Two of these per toy, 200,000 a year: the contacts at the ends of a row of three AAA cells, where the leads start. One meets a cell's plus pip, at least 0.8 mm long. The other carries a coil spring, 5.5 mm outside, 0.5 wire, soldered on to press the minus end with up to 6.8 N. One shape should do both.

The datum is the cell's axis. The contact is pushed up from below into the plastic end wall. Two facing grooves, 0.35 mm wide, have their ends 8.1 mm apart and are open 6.4 mm between their lips. The lips stand 1.3 mm off the back of the groove. The compartment's roof is 5.3 above the axis and 2 mm thick, with a slot of 1 x 3.8 mm. A 0.8 mm lead is soldered on above it.

A reversed cell must not touch the plus contact. Changing cells must not pull the contact out. Current is 0.3 A, at a start 1 A.

A flat plate with one dimple serves both ends. The dimple is 0.6 mm high. On the plus side it lies 0.4 mm behind the lips: a pip of 0.8 reaches it, and the flat end of a reversed cell does not. On the minus side its 3.8 mm foot centres the spring, which is 4.5 mm inside.

The plate is 8.4 mm wide over two barbs on each edge, so each side cuts 0.15 mm into its groove. The barbs slope toward the top, which goes in first, and are square below, so they hold when cells are dragged out.

A tag 3.2 mm wide passes through the roof's slot and stands 3.5 mm above it, with a 1.5 mm eye for the lead. That eye also locates the strip in the die.

It is stamped from 0.3 mm steel DC01, cheap and stiff enough with the wall behind it. Nickel plating gives a sound contact and takes solder.

The part in CadQuery (millimetres):

```python
"""Cell terminal."""

from functools import cache
import cadquery as cq

CELL_ROOM = 10.6
STRIP_T = 0.3
PLATE_MARGIN = 4.2
PLATE_DROP = 3.2
PLATE_CORNER = 0.9
BARB = 0.3
PLATE_TOP, BARB_YS, BARB_LAND = CELL_ROOM / 2, (0.5, 2.8), 0.5
STUD_D, STUD_H = 2.6, 0.6
TAG_W = 3.2
TAG_H = 5.5
TAG_HOLE_D = 1.5
TAG_EYE = PLATE_TOP + TAG_H - TAG_W / 2
TERMINAL_STUDS = (0,)


def plate_width(studs):
    return studs[-1] - studs[0] + 2 * PLATE_MARGIN


def barbed_edge(studs):
    """A contact's edge, from the bottom up; the top goes into its groove first."""
    tip = plate_width(studs) / 2
    root = tip - BARB
    barbs = [corner for y in BARB_YS for corner in ((root, y), (tip, y), (tip, y + BARB_LAND))]
    return [(root - PLATE_CORNER, -PLATE_DROP), (root, PLATE_CORNER - PLATE_DROP), *barbs, (root, PLATE_TOP)]


def contact_hole(tag):
    return 0, (TAG_EYE if tag else PLATE_TOP / 2)


def cell_contact(studs, tag):
    """A barbed plate with a dimple on each cell's axis, which meets a pip or centres a spring; z points to the cells."""
    edge = barbed_edge(studs) + ([(TAG_W / 2, PLATE_TOP), (TAG_W / 2, PLATE_TOP + TAG_H)] if tag else [])
    contact = (
        cq.Workplane("XY")
        .polyline(edge + [(-x, y) for x, y in reversed(edge)])
        .close()
        .moveTo(*contact_hole(tag))
        .circle(TAG_HOLE_D / 2)
        .extrude(STRIP_T)
    )
    cone = cq.Solid.makeCone(STUD_D / 2 + STUD_H, STUD_D / 2, STUD_H)
    for x in studs:
        contact = contact.union(cq.Workplane(obj=cone.translate(cq.Vector(x, 0, STRIP_T))))
    for x in studs:
        contact = contact.cut(cq.Workplane(obj=cone.translate(cq.Vector(x, 0, 0))))
    return contact


@cache
def make_cell_terminal():
    return cell_contact(TERMINAL_STUDS, True)


result = make_cell_terminal()
```
